A battery-driven desk vacuum needs a contact that takes current from a cell's plus pole to a soldered lead. Heights are from the deck, distances from the body's centreline.

- Cell pole: centre 19.2 mm out, 8.15 mm up. A spring at the cell's far end pushes it on with about 6 N.
- Holder: an upright slit in ABS, open at the top, 0.3 mm thick and centred 19.2 mm out. It is 8.5 mm wide at 3.4 mm height, and its wall is 13.2 mm high. Toward the centreline the slit's rail is only 4.2 mm high.
- Lead: 26 AWG, 1.2 mm over its insulation, arriving 10.6 mm out and 8.15 mm up.
- Current: 1.1 A running, about 4 A at starting.
- It must stay put when cells are changed, and stay below the holder's top.
- Dry indoor use; 30,000 a year.

The slit fixes the strip at 0.3 mm, and at this volume a progressive die makes the whole contact in one pass. DC01 steel is cheap and stiff enough, because the wall behind takes the cell's 6 N. Nickel plating keeps the contact clean and solderable.

The foot is 8.2 mm wide and 12.6 mm high, so it ends 0.6 mm below the holder's top. Barbs make it 8.8 mm across at 3.4 mm height and bite 0.15 mm into each side of the slit. The lower corners are cut away as a lead-in.

A dimple 0.6 mm high with a 2.4 mm crown meets the middle of the pole. A 4 mm tail passes over the low rail to a 1.5 mm solder hole. Its 1.2 mm² section drops about 1 mV at 1.1 A.

CAD program (build123d, mm):

```python
"""Plus terminal. X runs out from the body's centreline and Y up from the deck; +Z faces the cell."""

from build123d import *

CELL_D = 14.3
CELL_Y = 19.2
CELL_Z = 1 + CELL_D / 2
STRIP = 0.3
PLATE_W, PLATE_H, BARB, BARB_Z = 8.2, 12.6, 0.3, 3.4
DIMPLE_D = 2.4
DIMPLE_H = 0.6
INNER = CELL_Y - PLATE_W / 2
TAIL_W, TAIL_END, TAIL_Y, SOLDER_HOLE = 4, 8.9, 10.6, 1.5  # the tail carries the solder hole
UP = (Align.CENTER, Align.CENTER, Align.MIN)


def profile(points, plane=Plane.XZ):
    """A closed outline; a third number rounds that corner."""
    with BuildSketch(plane) as sketch:
        Polygon(*[p[:2] for p in points], align=None)
        for p in points:
            if len(p) == 3:
                fillet(sketch.vertices().sort_by_distance((p[0], p[1], 0))[0], p[2])
    return sketch.sketch


def plate_flat(side, low, high, end, corner=0.5):
    """A contact's outline, along the plate and up from the deck: a foot at side * CELL_Y whose barbs bite in the slit, and a tail toward the middle."""
    half = PLATE_W / 2
    edge = [(half, BARB_Z + 0.2), (half + BARB, BARB_Z), (half, BARB_Z - 1.4), (half, 0.5), (half - 0.5, 0)]
    foot = [(CELL_Y - y, z) for y, z in edge] + [(CELL_Y + y, z) for y, z in edge[::-1]] + [(CELL_Y + half, PLATE_H)]
    shoulder = [(INNER, PLATE_H), (INNER, high, 0.3)] if high < PLATE_H else []
    return [(side * p[0], *p[1:]) for p in [(INNER, low, 0.3), *foot, *shoulder, (end, high, corner), (end, low, corner)]][::side]


DIMPLE_FLAT, SPRING_FLAT = [plate_flat(side, CELL_Z - TAIL_W / 2, CELL_Z + TAIL_W / 2, TAIL_END) for side in (1, -1)]


def dimple(at):
    """The embossed boss that a cell's plus pole bears on, and the hollow behind it."""
    with BuildPart() as boss:
        with Locations((*at, STRIP)):
            Cone(DIMPLE_D / 2 + DIMPLE_H, DIMPLE_D / 2, DIMPLE_H, align=UP)
    return boss.part, boss.part.moved(Pos(0, 0, -STRIP))


flat = DIMPLE_FLAT
forms = [dimple((CELL_Y, CELL_Z))]
tag_hole = (TAIL_Y, CELL_Z)

with BuildPart() as plate:
    extrude(profile(flat, Plane.XY), STRIP)
    for raised, hollow in forms:
        add(raised)
        add(hollow, mode=Mode.SUBTRACT)
    if tag_hole:
        with Locations(tag_hole):
            Hole(SOLDER_HOLE / 2)

result = plate.part
```
